Holds motor and rotor bearings in a toy quadcopter's arm; 400,000 a year. Datum: rotor axis, x outward, z = 0 at the body's seam.
- Motor 8.5 x 20 mm, shaft down, axis at x −10.7, front face at z 1.5. Its pinion drives an 18.6 mm wheel on the rotor axis, top at z 0. Centres must hold within 0.1 mm.
- Two bronze bushes, 2 x 4 x 2 mm: one from z 0.5 up, one with its top at z 17.5.
- Stands on 5.5 mm bosses with 3.6 mm pilots, 1.3 mm high: at x 12.4, face z −3.2, and x −24.5, face z −1.4. A cover presses down over both, with 5 mm shoulders at z 2.1. From these its 3.6 mm screw bosses run on down through the carrier, to 0.2 mm above the pilots.
- The cover leaves a 6.3 mm hole round the rotor axis. Its turret round the motor is 10.7 mm inside at its narrowest, with a duct for the leads on the inboard side: at z 13 this is 3.7 mm wide and reaches 7.2 mm from the motor's axis.
- Lift 0.57 N at the lower bush; up to 97 turns a second, without rocking.
- Guides two 0.8 mm leads up the motor's inboard side.
- The motor runs hot.

Gear centres, heat and rocking all ask for one stiff piece, so motor and bushes share a single moulding in nylon with 30% glass.

The motor's cup grips the lowest 6 mm of the can. Cup and bush seats are 0.2 mm oversize, with three crush ribs each. The ribs bite only 0.08 mm on the motor and 0.05 mm on a bush, because this nylon is too stiff for a heavy press. They centre the parts in spite of small differences in diameter.

A 1.6 mm deck joins everything, and a keel along its middle stiffens it against rocking. The bearing tube, 5.6 mm across at its top, stands on the deck and passes the cover's hole. The bushes' outer faces are 17 mm apart, which steadies the shaft.

Sleeves at both ends drop over the pilots, and the cover clamps them, so the carrier needs no screws of its own. A channel up the cup's inboard side grips the leads.

The model, in build123d:

```python
"""Carrier."""

import math
from build123d import *

WALL = 0.8
DRAFT = 0.6
PLAY = 0.1
LEAD_IN = 0.3  # the chamfer on pilots and their holes
ARM_DEPTH = 4
FLOOR = WALL - ARM_DEPTH
HEAD_DEPTH = 1.6
BOSS_D = 3.6
SOCKET_D = 5.5
SHOULDER_D = 5
HEAD_SEAT = HEAD_DEPTH - ARM_DEPTH
BOSS_SEAT = HEAD_SEAT + 1
POD_SCREW_XS, POD_SEATS = (12.4, -24.5), (FLOOR, BOSS_SEAT)
MODULE, PINION_TEETH, WHEEL_TEETH = 0.3, 11, 60  # standard teeth: 3.9 and 18.6 over the tips
MESH_ROOM = 0.05  # on the centre distance, for the scatter of the moulded carrier and wheel
GEAR_CENTRES = MODULE * (PINION_TEETH + WHEEL_TEETH) / 2 + MESH_ROOM
MOTOR_D = 8.5
PLATE_Z, PLATE_T, DECK_T, DECK_W, MOTOR_GRIP = 0.5, 1, 1.6, 8.6, 6
MOTOR_Z, DECK_Z = PLATE_Z + PLATE_T, PLATE_Z + DECK_T
CUP_D, KEEL_T, KEEL_Z, GUIDE_OUT, GUIDE_Z = MOTOR_D + 1.8, 1.6, 3, 6.7, 13
BUSH_D = 4
BUSH_L = 2
TUBE_D = 5.6
TUBE_TOP = 17.5
SEAT_ROOM, CRUSH_RIB_D, BUSH_CRUSH, MOTOR_CRUSH, END_GAP = 0.2, 0.8, 0.05, 0.08, 0.2  # the ribs' interference is small, for glass-filled nylon
MOTOR_WIRE = 0.8
WIRE_GRIP = 0.1  # by which the channel is narrower than its pair of leads, about halfway up


def tan(angle):
    return math.tan(math.radians(angle))


def both_sides(half):
    """A closed outline from its half at +x."""
    return [*half, *((-x, y) for x, y in half[::-1] if x)]


def post(d, tip, root, draft=DRAFT):
    """A round along z, d across at its tip, that widens by the draft toward its root."""
    length = abs(root - tip)
    return Solid.make_cone(d / 2, d / 2 + length * tan(draft), length, Plane((0, 0, tip), z_dir=(0, 0, root - tip)))


def rod(d, z0, z1):
    return Solid.make_cylinder(d / 2, z1 - z0, Plane((0, 0, z0)))


def pilot(d, tip, root, lead_in=LEAD_IN):
    """A post with a chamfer at its tip."""
    way = math.copysign(1, root - tip)
    with BuildPart() as pin:
        add(post(d, tip, root))
        chamfer(pin.edges().filter_by(GeomType.CIRCLE).sort_by(Axis.Z, reverse=way < 0)[0], lead_in)
    return pin.part.solid()


def countersink(d, z, way):
    """The lead-in of a hole whose mouth is at z and that runs up (1) or down (-1) from there."""
    return Solid.make_cone(d / 2 + LEAD_IN, d / 2 - PLAY, LEAD_IN + PLAY, Plane((0, 0, z), z_dir=(0, 0, way)))


def block(width, y0, y1, tip, root, draft=DRAFT):
    """A block about x = 0 that has these sizes at its tip and widens by the draft toward its root."""
    rims = [Wire.make_polygon([(x, y, z) for x, y in both_sides([(width / 2 + g, y0 - g), (width / 2 + g, y1 + g)])])
            for z, g in ((tip, 0), (root, abs(root - tip) * tan(draft)))]
    return Solid.make_loft(rims, ruled=True)


def ribbed_seat(d, crush, z0, z1, rib_z0, rib_z1):
    """The room for a round part of diameter d that is pressed in between three crush ribs."""
    with BuildPart() as seat:
        add(rod(d + SEAT_ROOM, z0, z1))
        with PolarLocations((d - crush + CRUSH_RIB_D) / 2, 3, 60):
            add(rod(CRUSH_RIB_D, rib_z0, rib_z1), mode=Mode.SUBTRACT)
    return seat.part


# it holds the 8520 motor and both 2 x 4 x 2 bushes at the gears' centre distance; a thick deck and a keel keep the tube from rocking,
# and a channel up the cup grips the motor's leads in line with the cover's duct
cup_top, lead_in, slot = MOTOR_Z + MOTOR_GRIP, 0.4, 2 * MOTOR_WIRE - WIRE_GRIP
rounds = ((POD_SCREW_XS[0], SOCKET_D + 0.3), (0, DECK_W), (-GEAR_CENTRES, CUP_D + 0.4), (POD_SCREW_XS[1], SOCKET_D + 0.3))
with BuildPart() as carrier:
    with BuildSketch(Plane.XY.offset(PLATE_Z)):
        Polygon(*((x, d / 2) for x, d in rounds), *((x, -d / 2) for x, d in rounds[::-1]), align=None)
        for x, d in rounds:
            with Locations((x, 0)):
                Circle(d / 2)
    extrude(amount=DECK_T)
    with Locations((CUP_D / 2 - GEAR_CENTRES - 0.5, 0, DECK_Z)):
        Box(POD_SCREW_XS[0] + GEAR_CENTRES - (CUP_D + SHOULDER_D) / 2, KEEL_T, KEEL_Z - DECK_Z, align=(Align.MIN, Align.CENTER, Align.MIN))
    add(pilot(TUBE_D, TUBE_TOP, DECK_Z, END_GAP))
    with Locations(Pos(-GEAR_CENTRES, 0) * Rot(0, 0, 90)):
        add(block(slot + 2 * WALL, MOTOR_D / 2 + SEAT_ROOM, GUIDE_OUT, GUIDE_Z, DECK_Z))
        add(block(slot - PLAY, CUP_D / 2 + PLAY, GUIDE_OUT + 1, DECK_Z, GUIDE_Z), mode=Mode.SUBTRACT)
    with Locations((-GEAR_CENTRES, 0)):
        add(post(CUP_D, cup_top, DECK_Z))
        add([ribbed_seat(MOTOR_D, MOTOR_CRUSH, MOTOR_Z, cup_top, MOTOR_Z, cup_top - 2 * lead_in), rod(4.8, 0, MOTOR_Z)], mode=Mode.SUBTRACT)
    for x, seat in zip(POD_SCREW_XS, POD_SEATS):
        with Locations((x, 0)):
            add(post(SOCKET_D, seat, PLATE_Z))
            add([post(BOSS_D + 3 * PLAY, seat, DECK_Z), countersink(BOSS_D + 3 * PLAY, seat, 1)], mode=Mode.SUBTRACT)
    add(post(BUSH_D - 1, TUBE_TOP, PLATE_Z), mode=Mode.SUBTRACT)
    add(ribbed_seat(BUSH_D, BUSH_CRUSH, PLATE_Z, PLATE_Z + BUSH_L, PLATE_Z + lead_in, PLATE_Z + BUSH_L), mode=Mode.SUBTRACT)
    add(ribbed_seat(BUSH_D, BUSH_CRUSH, TUBE_TOP - BUSH_L, TUBE_TOP, TUBE_TOP - BUSH_L, TUBE_TOP - lead_in), mode=Mode.SUBTRACT)

result = carrier.part
```
